- Floor of a tabletop head and shoulders. It ties two plastic shells together and carries the electronics, the feet and a stand mount.
- Datum: middle x = 0, shells' joint y = 0, front +y.
- Shells above: rim 178 mm wide, y = −70 to 65, wall 4 mm. M3 threads at (±66, −59.5), (±81, −15), (±81, 9) and (±45, 57.5).
- Feet below: M4 studs at (±63, −42) and (±63, 38).
- Circuit board: M3 posts, 4.2 mm at their root, at (±56, −58) and (±56, 6). They also tie the plate to ground.
- Stand mount at (0, 10): a 22 mm spigot from below, and three M3 threads on a 31 mm circle at 90°, 210° and 330°.
- The board's jacks must end up bearing on the rear wall although the shells scatter by a few tenths.
- On a stand, 67 N acts at the mount. The bust tips easily, so weight low down is welcome.
- 150 a year, indoors, removed for repairs.

Steel answers two needs at once. At 2.5 mm thickness the plate weighs 0.41 kg low down in the bust, and as a disc of 85 mm radius it sags only 0.08 mm under 67 N. A plastic plate of the same thickness would be about 70 times softer.

It is flat, so it is laser-cut from DC01 without a tool, deburred and powder-coated black. The holes for the pressed-in posts are drilled after coating, so that the posts sit in bare steel and ground the plate.

The outline is 173 × 130 mm with bowed sides and corners of 27 and 31 mm radius. It stays 2.5 mm inside the shells' edge at front, back and the widest part of the sides, and is hidden from above.

The eight shell holes are 3.6 mm for M3 screws. That lets the plate slide back until the jacks touch the wall before it is tightened. The stand's spigot has a 22.3 mm hole, which takes side loads off the three small screws.

CAD program (CadQuery, mm):

```python
"""Bottom plate."""

from math import cos, radians, sin, sqrt
import cadquery as cq

BASE_HALF = 89
BASE_FRONT = 65
BASE_BACK = -70
PLATE_T, PLATE_INSET, PLATE_SIDE_R, PLATE_CORNERS = 2.5, 2.5, 280, (27, 31)  # corners: front, back
PLATE_CLEAR = 3.6
PLATE_SCREWS = [(side * x, y) for x, y in ((66, -59.5), (81, -15), (81, 9), (45, 57.5)) for side in (1, -1)]
FEET = [(side * 63, y) for y in (-42, 38) for side in (1, -1)]
STAND_AT = (0, 10)
STAND_D = 22
STAND_PCD = 31
STAND_SCREWS = [(STAND_PCD / 2 * cos(radians(a)), STAND_PCD / 2 * sin(radians(a))) for a in (90, 210, 330)]
STANDOFF_D = 4.2
MAIN_SCREWS = [(side * 56, y) for y in (-58, 6) for side in (1, -1)]
M3_CLEAR = 3.4
M4_CLEAR = 4.5
PLAY = 0.3


def plate_holes():
    """x, y and diameter of each hole in the bottom plate."""
    stand_x, stand_y = STAND_AT
    return [*[(x, y, PLATE_CLEAR) for x, y in PLATE_SCREWS], *[(x, y, M4_CLEAR) for x, y in FEET], *[(x, y, STANDOFF_D) for x, y in MAIN_SCREWS],
            *[(stand_x + x, stand_y + y, M3_CLEAR) for x, y in STAND_SCREWS], (stand_x, stand_y, STAND_D + PLAY)]


half = BASE_HALF - PLATE_INSET
front = BASE_FRONT - PLATE_INSET
back = BASE_BACK + PLATE_INSET
side_y = 2.5  # widest point of the bowed sides
front_x, back_x = [half - PLATE_SIDE_R + sqrt(PLATE_SIDE_R**2 - (y - side_y) ** 2) for y in (front, back)]

plate = (
    cq.Workplane("XY")
    .moveTo(-front_x, front)
    .lineTo(front_x, front)
    .threePointArc((half, side_y), (back_x, back))
    .lineTo(-back_x, back)
    .threePointArc((-half, side_y), (-front_x, front))
    .close()
    .extrude(PLATE_T)
)
for end, radius in zip((">Y", "<Y"), PLATE_CORNERS):
    plate = plate.edges("|Z").edges(end).fillet(radius)
for x, y, d in plate_holes():
    plate = plate.cut(cq.Workplane("XY").center(x, y).circle(d / 2).extrude(PLATE_T))

result = plate
```
